- Carries a glass code disc on the rear end of a motor shaft, at up to 4500 rpm and about 100 °C.
- Datum: the face toward the motor, z = 0, z rearward.
- That face presses on a shim, 18 mm outside and 10.1 mm bore, and through it clamps a bearing's inner ring. The shim is picked from 0.1 to 0.9 mm thick, to set the detector's gap; the places below are for 0.5 mm.
- Shaft stub: 9.995 mm, ending at z = 6.5, with an M4 thread in its end and a lengthwise groove 2.04 mm wide, its floor 3.3 mm from the axis.
- A 2 x 6 mm dowel at z = 3.5 must fix the disc's angle to that groove.
- Disc: 38 mm, bore 12, 1 mm thick, front face at z = 8.3. Its track, at radius 16, must run true within 0.005 mm of the stub's bore. A detector stands 0.4 mm behind it.
- Around it: a 23 mm opening from z = 0.2 to 5, and a board with a 14 mm hole from z = 11.5.
- One a motor, 50,000 a year.

Runout and squareness decide this part, so bore, clamping face and disc seat are turned in one chucking. I use 430 stainless because it expands nearly as glass does, and the glued disc isn't strained as it warms.

The body is 19 mm across, which gives the disc a glue face 3.5 mm wide and clears the 23 mm opening by 2 mm all round. The pilot is 11.8 mm in the disc's 12 mm bore. That play is wanted: the disc is centred by its track while the glue sets, not by its hole.

The 10 mm bore is 7.2 mm deep against a 6.5 mm stub, so the screw clamps the shim and bearing instead of bottoming on the shaft. With the thinnest shim the stub reaches 6.9 mm in, which still leaves 0.3 mm. A 3.8 mm floor carries the M4 head. The dowel's cross hole is 1.99 mm, since only the press holds the dowel against spin.

The model, in CadQuery:

```python
"""Encoder hub."""

import cadquery as cq

DOWEL_D = 2
LEAD_IN = 0.5
M4_CLEAR = 4.5
REAR_BEARING = (15, 32, 9, 20.4)
REAR_BEARING_Z = 78
REAR_BEARING_END = REAR_BEARING_Z + REAR_BEARING[2]
STUB_END = 94
SHIM_T = 0.5
HUB_Z = REAR_BEARING_END + SHIM_T
HUB_D, HUB_BORE, HUB_PILOT_D, HUB_END, HUB_PIN_Z = 19, 10, 11.8, 98.5, 91
HUB_PIN_HOLE = DOWEL_D - 0.01  # P7: the press alone holds this dowel in the turning hub
DISC_Z = 95.8

HUB_L, HUB_SEAT, HUB_BORE_L = HUB_END - HUB_Z, DISC_Z - HUB_Z, STUB_END + 0.7 - HUB_Z
HUB_OUTSIDE = [(HUB_D / 2 - 0.3, 0), (HUB_D / 2, 0.3), (HUB_D / 2, HUB_SEAT), (HUB_PILOT_D / 2, HUB_SEAT), (HUB_PILOT_D / 2, HUB_L - LEAD_IN), (HUB_PILOT_D / 2 - LEAD_IN, HUB_L)]
HUB_INSIDE = [(HUB_BORE / 2 + LEAD_IN, 0), (HUB_BORE / 2, LEAD_IN), (HUB_BORE / 2, HUB_BORE_L), (M4_CLEAR / 2, HUB_BORE_L)]

hub = (
    cq.Workplane("XZ")
    .polyline([*HUB_OUTSIDE, (M4_CLEAR / 2, HUB_L), *HUB_INSIDE[::-1]])
    .close()
    .revolve(360, (0, 0), (0, 1))
)

# for the dowel that keys it to the shaft
pin_hole = (
    cq.Workplane("YZ", origin=(0, 0, HUB_PIN_Z - HUB_Z))
    .circle(HUB_PIN_HOLE / 2)
    .extrude(-HUB_D)
)

result = hub.cut(pin_hole)
```
